- Joins a hydraulic strut's barrel to the eye on which the strut pivots.
- Datum: the barrel's rear end face, 95 mm outside. The barrel has a female M76 × 2 thread, 24 mm deep.
- The eye's flat end lies 36 mm behind the datum and has an M36 × 2 thread, 35 mm deep, on the same axis.
- The eye must be turned to the right angle and locked there by an M36 × 2 nut, 18 mm thick, between eye and bottom.
- Load: a pull that rises and falls with the strut's stroke, 40.6 kN at full stroke, at most 56.4 kN. The barrel is unpressurised at this end.
- Factory air, 0 to 55 °C; 400 needed a year.

The whole pull passes through the M36 thread, so this is a one-piece turned part, threaded from both ends in tempered 42CrMo4 and blackened.

A flange 95 mm across and 12 mm thick seats on the barrel's end face. The M76 thread in front of it is 24 mm long and fills the barrel's thread. A round flange would give no spanner a hold: the M76 thread couldn't be drawn tight, and the lock nut, when tightened against the eye, would drag the bottom the way it unscrews. The flange therefore has two opposite milled flats, 90 mm across. A spanner cut from 12 mm plate holds it there and leaves the gap behind free for the nut's spanner.

The stud behind is 56 mm long. Of this, 24 mm spans the gap to the eye, which takes the 18 mm nut with 6 mm to spare for turning it back. The other 32 mm screws into the eye.

The weakest section is the relief beside the flange, 33 mm across, or 855 mm². It sees up to 47 MPa in work and 66 MPa at the highest pull. That is low, but the pull changes with every stroke, and a sharp corner there would gather stress. The relief is therefore 7 mm wide, with 3 mm radii and a 30° run-out into the thread. Even if the pull fell from 40.6 kN to nothing at each stroke, the M36 thread's 915 mm² would bear ±22 MPa, and such a thread endures about ±40 MPa.

The model, in CadQuery:

```python
"""Barrel bottom. z = 0 is the flange's rear face, 12 mm behind the barrel's end face; z points into the barrel."""

import math
import cadquery as cq

O_GROOVE_W = 4
BARREL_OUTER, BARREL_Z, BARREL_THREAD, BARREL_THREAD_L = 95, 132, 76, 24
STUD_M = 30
BOTTOM_STUD_M = 36
RELIEF_DEPTH, RELIEF_W, RELIEF_SLANT, RELIEF_RADII = 1.5, 7, 30, {STUD_M: 1.5, BOTTOM_STUD_M: 3}
BOTTOM_Z = 120
BOTTOM_STUD_L = 56
BOTTOM_FLATS = 90  # across the flange's two flats, for a spanner

t = BARREL_Z - BOTTOM_Z
stud_r, stud_root = BOTTOM_STUD_M / 2, BOTTOM_STUD_M / 2 - RELIEF_DEPTH
barrel_r, barrel_root = BARREL_THREAD / 2, BARREL_THREAD / 2 - RELIEF_DEPTH
floor = RELIEF_W - RELIEF_DEPTH / math.tan(math.radians(RELIEF_SLANT))

bottom = (
    cq.Workplane("XZ")
    .polyline([
        # stud, from its chamfered tip to the relief at its shoulder
        (0, -BOTTOM_STUD_L),
        (stud_root, -BOTTOM_STUD_L),
        (stud_r, -BOTTOM_STUD_L + RELIEF_DEPTH),
        (stud_r, -RELIEF_W),
        (stud_root, -floor),
        (stud_root, 0),
        # flange
        (BARREL_OUTER / 2, 0),
        (BARREL_OUTER / 2, t),
        # barrel thread, from its groove to its chamfered tip
        (barrel_root, t),
        (barrel_root, t + O_GROOVE_W),
        (barrel_r, t + O_GROOVE_W),
        (barrel_r, t + BARREL_THREAD_L - RELIEF_DEPTH),
        (barrel_root, t + BARREL_THREAD_L),
        (0, t + BARREL_THREAD_L),
    ])
    .close()
    .revolve(360, (0, 0), (0, 1))
)

# both corners of the stud's relief
bottom = (
    bottom.edges("%CIRCLE")
    .filter(lambda e: abs(e.radius() - stud_root) < 0.01 and e.Center().z > -RELIEF_W)
    .fillet(RELIEF_RADII[BOTTOM_STUD_M])
)

# only the flange is wide enough to be cut
result = bottom.intersect(cq.Workplane("XY").box(BOTTOM_FLATS, 2 * BARREL_OUTER, 4 * BOTTOM_STUD_L))
```
